- One of two folding blades on a crop-spraying drone's rotor that turns anticlockwise from above.
- Datum: the blade's pivot, upright, 43 mm from the rotor's axis.
- It turns on a brass bush that stays in the blade: 16 mm outside, 17 mm long, with two grooves 2 mm wide and 0.5 mm deep.
- Washers of 18 mm lie above and below, 17.2 mm apart. An O-ring of 18 × 1.5 mm round the lower one presses on the blade's underside, out to 21 mm across, and keeps the blade where it is laid.
- The next rotor's axis is 919 mm away, and its blades are as long; the sweeps must not touch.
- Lift: 30 N in hover at about 2,800 rpm, 75 N at most. Top speed 4,440 rpm.
- Sun, moisture, farm chemicals.
- 1,600 a year.

The tip reaches 363.5 mm from the pivot. That makes an 813 mm rotor and leaves 106 mm between neighbouring sweeps.

Moulding in glass-filled nylon suits the volume, with the bush set in the mould. Nylon is the weaker choice beside a laminate, so the blade is solid. At top speed it pulls about 3.2 kN. A 17 mm boss spreads that over the bush: 3,200 / (16 × 17) = 12 MPa, where the 5.6 mm eye alone would bear 36. The eye is 42 mm wide.

The chord grows to 67 mm at 90 mm from the pivot and falls to 14 mm at the tip, while the pitch drops from 19° to 7°. Thickness falls from 6.6 to 1.5 mm, which keeps the outer mass low.

Flutter is the danger in so soft a material. The section is fullest near its front, and the tip is not swept back, so its mass lies on the blade's axis. The first pair must still be spun to overspeed. Edges are 0.8 mm thick, so that they fill.

CAD program (CadQuery, mm):

```python
"""Blade ccw."""

from math import cos, radians, sin
import cadquery as cq

PROP_D, PIVOT_R = 813, 43
ROOT_D = 42
ROOT_T = 5.6
PIVOT_D = 12
ROOT_BOSS_H, ROOT_BOSS_WALL = 17, 3.2  # the boss spreads the blade's pull along its bush
EYE_BUSH_D, EYE_BUSH_BORE, EYE_GROOVE, EYE_GROOVE_ZS = 16, PIVOT_D + 0.1, (2, 0.5), (1.5, 13.5)
BLADE = ((5, 40, 20, 8.5, 0, 5.2), (23, 39, 18.5, 9.8, 5, 5.8), (50, 49, 18.5, 14, 17.5, 6.6), (90, 67, 24, 16.5, 19, 6.6), (145, 66, 24, 16.5, 15.5, 5.7),
         (215, 54, 20, 16.5, 11.5, 4.7), (285, 41, 16, 17, 9, 3.3), (338, 29, 12, 17.5, 7.5, 2.2), (PROP_D / 2 - PIVOT_R, 14, 5, 17.5, 7, 1.5))  # the tip's mass lies on the blade's axis, against flutter
SWELL = ((0, 0, 0), (0.04, 0.42, 0.55), (0.12, 0.7, 0.9), (0.24, 0.9, 1), (0.45, 1, 0.68), (0.72, 0.9, 0.2), (1, 0, 0))
BLADE_EDGE, BLADE_NECK = 0.8, 70


def make_blade_bush():
    """The blade is moulded round it, and keys into its grooves."""
    wide, deep = EYE_GROOVE
    bush = cq.Workplane("XY").circle(EYE_BUSH_D / 2).circle(EYE_BUSH_BORE / 2).extrude(ROOT_BOSS_H)
    for z in EYE_GROOVE_ZS:
        groove = cq.Workplane("XY", origin=(0, 0, z)).circle(EYE_BUSH_D).circle(EYE_BUSH_D / 2 - deep).extrude(wide)
        bush = bush.cut(groove)
    return bush


def aerofoil(x, chord, nose_y, nose_z, angle, thick):
    """A section with blunt edges: rounded on both sides near the root, and almost flat below in the wing."""
    def point(share, rise):
        return nose_y - share * chord * cos(radians(angle)), nose_z - share * chord * sin(radians(angle)) + rise
    belly = (thick - BLADE_EDGE) * max(0.12, min(0.5, 0.62 - x / 160))
    back, edge = thick - BLADE_EDGE - belly, BLADE_EDGE / 2
    neck = max(0, 1 - (x / BLADE_NECK) ** 2)
    swell = [(share, neck * full + (1 - neck) * wing) for share, full, wing in SWELL]
    return (
        cq.Workplane("YZ", origin=(x, 0, 0))
        .spline([point(share, edge + back * part) for share, part in swell])
        .lineTo(*point(1, -edge))
        .spline([point(share, -edge - belly * part) for share, part in swell[-2::-1]], includeCurrent=True)
        .close()
        .val()
    )


def make_blade_ccw():
    r, hub, middle = ROOT_D / 2, EYE_BUSH_D / 2 + ROOT_BOSS_WALL, ROOT_BOSS_H / 2
    low, high = middle - ROOT_T / 2, middle + ROOT_T / 2
    outline = (
        cq.Sketch()
        .polygon([(0, 0), (hub - 0.1, 0), (hub, low), (r - 0.1, low), (r, middle - 1), (r, middle + 1), (r - 0.1, high), (hub, high), (hub - 0.1, ROOT_BOSS_H), (0, ROOT_BOSS_H), (0, 0)])
        .vertices(cq.selectors.BoxSelector((hub - 0.01, low - 1, -1), (hub + 0.01, high + 1, 1)))
        .fillet(0.5)
    )
    root = cq.Workplane("XZ").placeSketch(outline).revolve(360, (0, 0, 0), (0, 1, 0))
    eye = cq.Workplane("XY").circle(EYE_BUSH_D / 2 - EYE_GROOVE[1]).extrude(40, both=True)
    wing = cq.Solid.makeLoft([aerofoil(*row) for row in BLADE])
    return cq.Workplane(obj=wing).union(root).cut(eye).cut(make_blade_bush())


result = make_blade_ccw()
```
